A cargo door is opened with a quarter turn, by people in gloves. This is the part they turn. Datum: the latch's axis on the door's outer face, z outward.
- It turns in a fixed body, 26 across, with an 8.4 bore.
- That body has a groove in its face, radii 8.8 to 11.7, 2.2 deep, spanning 120 degrees. Seen from outside, it runs anticlockwise from 15 degrees before straight down, and the latch is shut at that end. Its ends must stop the handle after 90 degrees.
- An O-ring, 8 x 3, seals and brakes the shaft. It is to be squeezed to 2.4 against the face.
- Behind the door a cam with a 6.4 square socket, 3.8 deep, begins at z −6.8. A 2.9 tapping screw, head 5.5, goes in from outside and pulls it on.
- It should show at a glance that the door is shut.
- Turning takes 0.3 N m; allow for 20 N at the tip against a stop. Rain, 50 a year.

The grip, stop, seal groove and drive square can be one printed PA12 piece; at 50 a year a mould isn't worth it.

The grip reaches 36 below the axis, so 0.3 N m takes about 8 N at the tip. It is 7 thick, with rounded edges, and hangs plumb when the door is shut.

A 120 degree groove less 90 degrees of travel leaves 30 degrees for the lug. It spans radii 9 to 11.5 and goes 2 deep. With 20 N at the tip it gets 720 / 10.25 = 70 N on 13 mm² of root, about 5 MPa.

Under the disc a recess, with its roof 2.4 above the body's face, squeezes the O-ring. The shaft is 8 across and ends in a 6 mm square with rounded corners, 3.8 long. The screw runs down the middle through a 3.1 hole, and its head sinks into a 6 mm bore in the grip.

The model, in CadQuery:

```python
"""Latch handle. z points out of the door, from its face; shut, the handle hangs plumb."""

import cadquery as cq

M3_FIT = 3.1
PANEL_T = 3  # rigid foam board between two plastic skins
HINGE_T = 1
DOOR_T = 0.8
DOOR_FACE = HINGE_T + DOOR_T + PANEL_T
LATCH_BODY = 26
LATCH_SHAFT, LATCH_SQUARE = 8, 6
LUG_RADII, LUG_ARC, LUG_DEPTH = (9, 11.5), 30, 2  # the handle's lug runs in a groove of the body, whose ends are the stops
LATCH_RING, LATCH_RING_SET = 3, 2.4  # cord of the O-ring that brakes and seals the shaft, free and squeezed
CAM_SEAT = DOOR_FACE + 2
CAM_SOCKET = 3.8


def both_sides(points):
    return [*points, *[(-x, y) for x, y in reversed(points)]]


def lug_sector(play, top, arc):
    """The handle's lug, or the groove that it runs in; it starts half a lug before the plumb line."""
    inner, outer = LUG_RADII[0] - play, LUG_RADII[1] + play
    return (
        cq.Workplane("XZ")
        .polyline([(inner, -LUG_DEPTH - play), (outer, -LUG_DEPTH - play), (outer, top), (inner, top)])
        .close()
        .revolve(arc, (0, 0, 0), (0, 1, 0))
        .rotate((0, 0, 0), (0, 0, 1), -90 - LUG_ARC / 2)
    )


def cylinder(radius, bottom, height):
    return cq.Workplane("XY", origin=(0, 0, bottom)).circle(radius).extrude(height)


grip = (
    cq.Workplane("XY", origin=(0, 0, 2))
    .polyline(both_sides([(4, -36), (7, 11)]))
    .close()
    .extrude(7)
    .edges("|Z")
    .fillet(3)
    .edges(">Z")
    .fillet(1.5)
)

square = (
    cq.Workplane("XY", origin=(0, 0, -CAM_SEAT))
    .rect(LATCH_SQUARE, LATCH_SQUARE)
    .extrude(-CAM_SOCKET)
    .edges("|Z")
    .fillet(1.2)
)

handle = (
    grip
    .union(cylinder(LATCH_BODY / 2 - 0.5, 0.3, LATCH_RING_SET + 1))
    .cut(cylinder(LATCH_SHAFT / 2 + 1.25 * LATCH_RING, 0, LATCH_RING_SET))  # the O-ring's groove
    .union(cylinder(LATCH_SHAFT / 2, -CAM_SEAT, LATCH_RING_SET + CAM_SEAT))
    .cut(cylinder(3, LATCH_RING_SET, 10))  # the screw's head
    .union(lug_sector(0, 1, LUG_ARC))
    .union(square)
    .faces("<Z")
    .edges()
    .chamfer(0.3)
    .cut(cylinder(M3_FIT / 2, -20, 40))
)

result = handle
```
